Four of these connect a quadcopter's camera holder to the cover around it, keep out rotor vibration of 417 Hz in a hover, and hold the tilt that the pilot sets by hand. Measured along the piece's own axis from the holder's inner face, the holder's wall runs from 0 to 0.8 mm with a 2.6 mm hole, a gap follows to 2.4, and the cover's wall runs from 2.4 to 3.1 with a 2.6 mm hole or slot, in a recess at least 4.0 mm wide on the outside; behind the holder's wall there is 1.1 mm of room at the tightest of the four places. The camera weighs 3.1 g, a knock loads each piece with 0.3 N, no tool or separate fastener may be needed to keep it in, and 120,000 are used a year.

Isolation needs a mount that rings well below 417 Hz, so the rubber is very soft: silicone of 10 Shore A, compression moulded. In 30 Shore A I estimate about 210 Hz with this shape across the piece's axis, where the ball is sheared. Along the axis the ball is squeezed, and rubber is about three times as stiff that way: 210 × √3 = 364 Hz. That is so near 417 Hz that sideways vibration would grow about threefold. 10 Shore A has about 0.36 times the stiffness: 126 Hz across and 218 Hz along, which lets about 0.4 of the sideways vibration through. These are estimates, still to be tested. The grip on the tilt falls by the same factor, and has to be tested with them.

From the inside out there is a barb of 3.5 mm, a hollow ball that fills the gap, and a dome of 3.7 mm. Both ends are wider than the 2.6 mm holes, so the piece keeps itself in.

The grooves are 0.6 and 0.5 mm wide for walls of 0.8 and 0.7 mm. That squeeze of 0.1 mm a face gives the friction that holds the tilt. The necks are 2.54 mm and slide in the slot.

A 1.3 mm bore runs right through. It softens the ball and lets the dome fold: its 9.4 mm² of rubber has to stretch to about 1.8 times its length to pass a 5.3 mm² hole. The barb narrows to 2.2 mm at its tip to start it.

CAD program (CadQuery, mm):

```python
"""Camera damper."""

import math
import cadquery as cq

SEAT_T = 0.7
DOME_D, DOME_H = 3.7, 1.2
BALL_D, BALL_L, BALL_WAIST, BALL_BORE = 3.7, 1.6, 2.6, 1.3  # the hollow ball between the cover and the camera's holder
BARB_D, BARB_NOSE, BARB_L = 3.5, 2.2, 1.1
BALL_SQUEEZE = 0.1  # each groove of a damper is this much narrower, at each face, than the wall that it grips
CRADLE_WALL = 0.8
BALL_START = BARB_L + CRADLE_WALL - BALL_SQUEEZE  # from the barb's tip to the outer face of the holder's wall


def make_camera_damper():
    """Very soft silicone, 10 Shore A: a barb for the holder's wall, a ball, and a dome for the cover's wall, with a groove for each wall. The barb's tip is on z = 0."""
    waist, bore = BALL_WAIST / 2 - 0.03, BALL_BORE / 2
    ball = (BALL_START - BALL_SQUEEZE, BALL_START + BALL_L + BALL_SQUEEZE)
    crown = BALL_START + BALL_L + SEAT_T - BALL_SQUEEZE
    return (
        cq.Workplane("XZ")
        .moveTo(bore, crown + DOME_H)
        .lineTo(bore, 0)
        .lineTo(BARB_NOSE / 2, 0)
        .lineTo(BARB_D / 2, BARB_L - 0.3)
        .lineTo(BARB_D / 2, BARB_L)
        .lineTo(waist, BARB_L)
        .lineTo(waist, ball[0])
        .lineTo(BALL_D / 2 - 0.15, ball[0])
        .threePointArc((BALL_D / 2 + 0.15, sum(ball) / 2), (BALL_D / 2 - 0.15, ball[1]))
        .lineTo(waist, ball[1])
        .lineTo(waist, crown)
        .lineTo(DOME_D / 2, crown)
        .threePointArc(
            (bore + DOME_H * math.sqrt(0.5), crown + DOME_H * math.sqrt(0.5)),
            (bore, crown + DOME_H),
        )
        .close()
        .revolve(360, (0, 0, 0), (0, 1, 0))
    )


result = make_camera_damper()
```
